We need a junction for the vacuum lines on one side of a lifter's frame. One feed line comes from the middle of the frame; two pad hoses and one spare connection leave outward. All four fittings have G1/4 threads 7 mm long. The three outward couplings are 25 mm in diameter, and the feed fitting has a 17 mm hexagon.

It sits on a flat steel plate. Measured from the frame's centre, the plate's edge is at 150 mm, and two 5.5 mm holes for M5 screws from below lie at 125 mm, 16 mm either side of the middle. The couplings must stand clear beyond that edge. A second plate is 61 mm above. Vacuum reaches about 82 kPa, outdoors, and leaks are not acceptable. Make it for 120 a year.

At this number I drill the junction from solid: a 90 × 30 × 20 mm length of sawn aluminium flat bar, with the holes placed by a jig. It does not rust and is easy to tap.

Three ports at 30 mm pitch leave 5 mm between the couplings. Their face comes level with the plate's edge, so the couplings hang outside it. The feed port is opposite the middle one. At 20 mm high, the block holds the ports 10 mm above the plate, and the 17 mm hexagon, 19.6 over its corners, just turns clear.

One 8.8 mm gallery, drilled 78 mm deep from an end, meets every port. Its mouth is tapped G1/8 for a plug, so there is only one extra place to seal. The G1/4 threads are 10 mm deep for the 7 mm fittings. Two M5 holes stand off the gallery by 3 mm of metal.

CAD program (build123d, mm):

```python
"""Manifold. Three G1/4 ports outward and one inward, joined by a gallery that a G1/8 plug shuts.

The origin is the block's middle, 135 from the frame's centre and 10 above the plate; -Y points outward.
"""

from build123d import *

G14 = 13.16
G14_DRILL = 11.8
G18 = 9.73
G18_DRILL = 8.8
FITTING_THREAD, PORT_THREAD = 7, 10
MANIFOLD_L = 90
MANIFOLD_W = 30
MANIFOLD_H = 20
PORT_PITCH = 30
MANIFOLD_SCREWS = [(-16, 10), (16, 10)]
MANIFOLD_GALLERY = MANIFOLD_L / 2 + PORT_PITCH + 3

with BuildPart() as part:
    Box(MANIFOLD_L, MANIFOLD_W, MANIFOLD_H)
    with Locations(Plane.XZ.offset(MANIFOLD_W / 2)), GridLocations(PORT_PITCH, 0, 3, 1):
        Hole(G14_DRILL / 2, MANIFOLD_W / 2)
        Hole(G14 / 2, PORT_THREAD)
    with Locations(Plane.XZ.offset(-MANIFOLD_W / 2)):
        Hole(G14_DRILL / 2, MANIFOLD_W / 2)
        Hole(G14 / 2, PORT_THREAD)
    with Locations(Plane.YZ.offset(MANIFOLD_L / 2)):
        Hole(G18_DRILL / 2, MANIFOLD_GALLERY)
        Hole(G18 / 2, FITTING_THREAD + 1)
    with Locations(*MANIFOLD_SCREWS):
        Hole(2.5)  # M5

result = part.part
```
